- Closes the lower end of a vertical 0.55 kW motor, carries its lower bearing and stands on a coolant pump's head.
- Datum: the head's upper face; heights run up the shaft's axis.
- Pump head: 70 mm bore, and four 6.6 mm holes on 85 mm through a 6 mm plate, for M6 x 16 screws.
- Motor housing, at 19 mm: spigot 109.96 mm, 2.5 mm long; 5 mm feet with four 5.5 mm holes at the corners of a 92 mm square, in line with the head's holes, for M5 x 16 screws.
- Bearing 6202 (35 x 11 mm) from 10 to 21 mm, held both ways. A shaft circlip just below it sweeps 21.6 mm. Under that comes a lip seal 15 x 26 x 7.
- The winding begins at 25 mm and leaves 60 mm free inside.
- Loads: 300 N downward through the bearing, 1.8 N m of torque.
- Coolant splashes; IP55.
- 10,000 a year.

The shield must hold bearing, seal, pump head and housing on one axis and take 300 N downward. I die cast it in A380 and turn the fits.

The bearing's outer ring stands on a shoulder with a 24 mm bore. The ring's own flat face reaches only from about 30 to 34 mm, so it bears on π/4 x (34² - 30²) = 200 mm² and the shoulder sees 1.5 MPa, which is little for A380. The bore leaves 1.2 mm a side round the shaft's circlip. A groove above the seat takes a bore circlip, which locks the bearing upward.

The seal presses into a 26 mm seat from below and stops on the other side of the same shoulder. An annular groove round that seat keeps the hub's wall near 3 mm, where a solid hub would shrink and turn porous.

Four ribs from the hub to the M6 bosses help carry the thrust out to the head's face. The bosses are 14 mm high and take the 10 mm of screw beyond the head's plate. A 69.96 mm spigot below and a 110 mm recess above centre the neighbours. The recess is 3 mm deep, so the flat faces meet first.

The model, in build123d:

```python
"""Drive shield."""

from functools import cache
from math import asin, cos, pi, radians, sin, sqrt
from build123d import *

DIE_DRAFT = 1.5
CORE_DRAFT = 3
DIE_STOCK = 0.5
FIT, LEAD_IN, LEAD_ANGLE = 0.04, 1.2, 20  # interference or play of a seat, and the cone at its mouth
B14_D = 105
B14_PCD = 85
B14_SPIGOT = 70
B14_SPIGOT_H = 2.5
SHIELD_H = 19
SHIELD_STEP = 4.5
B14_BOSS_H = 14
WALL = 3
CORNER = 46
CORNER_R = 5.5
BODY_D = 114
REGISTER_D = 110
REGISTER_H = 2.5
LOWER = (15, 21.4, 35, 11)
LOWER_Z = 10
HUB_TOP = 25
LOWER_LIP = 26
LIP_W = 7
LOWER_STOP = 24
BORE_GROOVE = (37, 1.6)
STATOR_BORE = 58
UP = (Align.CENTER, Align.CENTER, Align.MIN)


def turned(*outline):
    """A body of revolution from its (radius, height) corners."""
    with BuildPart() as body:
        with BuildSketch(Plane.XZ):
            Polygon(*outline, align=None)
        revolve(axis=Axis.Z)
    return body.part


def stepped(start, *steps):
    """A round body from its steps: (diameter, height at which it ends)."""
    starts = [start, *(z for _, z in steps)]
    return turned((0, start), *[(d / 2, z) for (d, end), begin in zip(steps, starts) for z in (begin, end)], (0, starts[-1]))


def ring(outside, bore, height):
    with BuildPart() as body:
        Cylinder(outside / 2, height, align=UP)
        Hole(bore / 2)
    return body.part


def boss(d, height, draft=DIE_DRAFT):
    """A drafted round boss on z = 0, d across at its tip; a negative height hangs down."""
    return turned((0, 0), (d / 2 + abs(height) * radians(draft), 0), (d / 2, height), (0, height))


def lead_in(d, length=LEAD_IN):
    """The room of the cone at the mouth of a bore that opens at z = 0 and runs down, or up if the length is negative."""
    return boss(d, -length, LEAD_ANGLE)


def pillow(inset=0):
    """Outline of the motor's lower flange: the barrel, with tangents to four screw lugs."""
    r, lug = BODY_D / 2 - inset, CORNER_R - inset
    lean = asin((r - lug) / (CORNER * sqrt(2))) - pi / 4
    tip, side = r / (cos(lean) + sin(lean)), r / cos(lean)
    with BuildSketch() as outline:
        with BuildLine():
            FilletPolyline((side, 0), (tip, tip), (0, side), (-tip, tip), (-side, 0), (-tip, -tip), (0, -side), (tip, -tip), radius=[r, lug] * 4, close=True)
        make_face()
    return outline.sketch


@cache
def drive_shield_casting():
    top, step = SHIELD_H + DIE_STOCK, SHIELD_STEP
    with BuildPart() as shield:
        with BuildSketch(Plane.XY.offset(top)):
            add(pillow())
        extrude(amount=step - top, taper=DIE_DRAFT)
        with Locations((0, 0, step)):
            add(boss(B14_D, -step - DIE_STOCK, CORE_DRAFT))
        add(boss(B14_SPIGOT + 2 * DIE_STOCK, -B14_SPIGOT_H, 4))
        with Locations((0, 0, -B14_SPIGOT_H)):
            add(boss(B14_SPIGOT - 2 * WALL, B14_SPIGOT_H, 8), mode=Mode.SUBTRACT)
        with BuildSketch(Plane.XY.offset(top)):
            add(pillow(WALL))
        extrude(amount=step + WALL - top, taper=CORE_DRAFT, mode=Mode.SUBTRACT)
        with Locations((0, 0, step + WALL)):
            add(boss(B14_D - 4 * WALL, -step, 30), mode=Mode.SUBTRACT)
        with Locations((0, 0, step + 1)), GridLocations(2 * CORNER - 1.5, 2 * CORNER - 1.5, 2, 2):
            add(boss(2 * CORNER_R, top - step - 1))
        with Locations((0, 0, 1)):
            add(boss(LOWER[2] + 8, HUB_TOP - 1))
            with PolarLocations(B14_PCD / 2, 4, 45):
                add(boss(12, B14_BOSS_H - 1))
        with BuildSketch(Plane.XY.offset(1)):  # ribs
            with PolarLocations(30, 4, 45):
                Rectangle(22, WALL + 0.5)
        extrude(amount=B14_BOSS_H - 3, taper=2)
        r = LOWER_LIP / 2 + WALL
        add(turned((r - 0.4, 0), (r + 2.9, 0), (r + 2.5, LIP_W), (r, LIP_W)), mode=Mode.SUBTRACT)  # keeps the hub's wall even
        with Locations((0, 0, -DIE_STOCK)), PolarLocations(B14_PCD / 2, 4, 45):  # cored for the tap drills
            add(boss(3.4, B14_BOSS_H + DIE_STOCK, 2), mode=Mode.SUBTRACT)
        with Locations((0, 0, step)), GridLocations(2 * CORNER, 2 * CORNER, 2, 2):
            add(boss(2.6, top - step, 2), mode=Mode.SUBTRACT)
        add(turned((0, 0), (LOWER_STOP / 2 - 0.1, 0), (LOWER_STOP / 2 - 0.65, LOWER_Z + DIE_STOCK), (LOWER[2] / 2 - 0.95, LOWER_Z + DIE_STOCK),
                   (LOWER[2] / 2 - 0.3, HUB_TOP), (0, HUB_TOP)), mode=Mode.SUBTRACT)
    return shield.part


seat_top = LOWER_Z + LOWER[3]
with BuildPart() as shield:
    add(drive_shield_casting())
    add(stepped(-B14_SPIGOT_H, (B14_SPIGOT - FIT, 0), (2 * BODY_D, SHIELD_H), (STATOR_BORE, HUB_TOP)), mode=Mode.INTERSECT)
    add(stepped(0, (LOWER_LIP, LIP_W), (LOWER_STOP, LOWER_Z), (LOWER[2], seat_top), (BORE_GROOVE[0], seat_top + BORE_GROOVE[1]), (LOWER[2], HUB_TOP)), mode=Mode.SUBTRACT)
    add(lead_in(LOWER_LIP, -LEAD_IN), mode=Mode.SUBTRACT)
    with Locations((0, 0, HUB_TOP)):
        add(lead_in(LOWER[2]), mode=Mode.SUBTRACT)
    with Locations((0, 0, SHIELD_H - REGISTER_H - 0.5)):
        add(ring(REGISTER_D, REGISTER_D - 8, SHIELD_H), mode=Mode.SUBTRACT)
    with PolarLocations(B14_PCD / 2, 4, 45):
        Hole(6 / 2)  # M6
    with GridLocations(2 * CORNER, 2 * CORNER, 2, 2):
        Hole(5 / 2)  # M5

result = shield.part
```
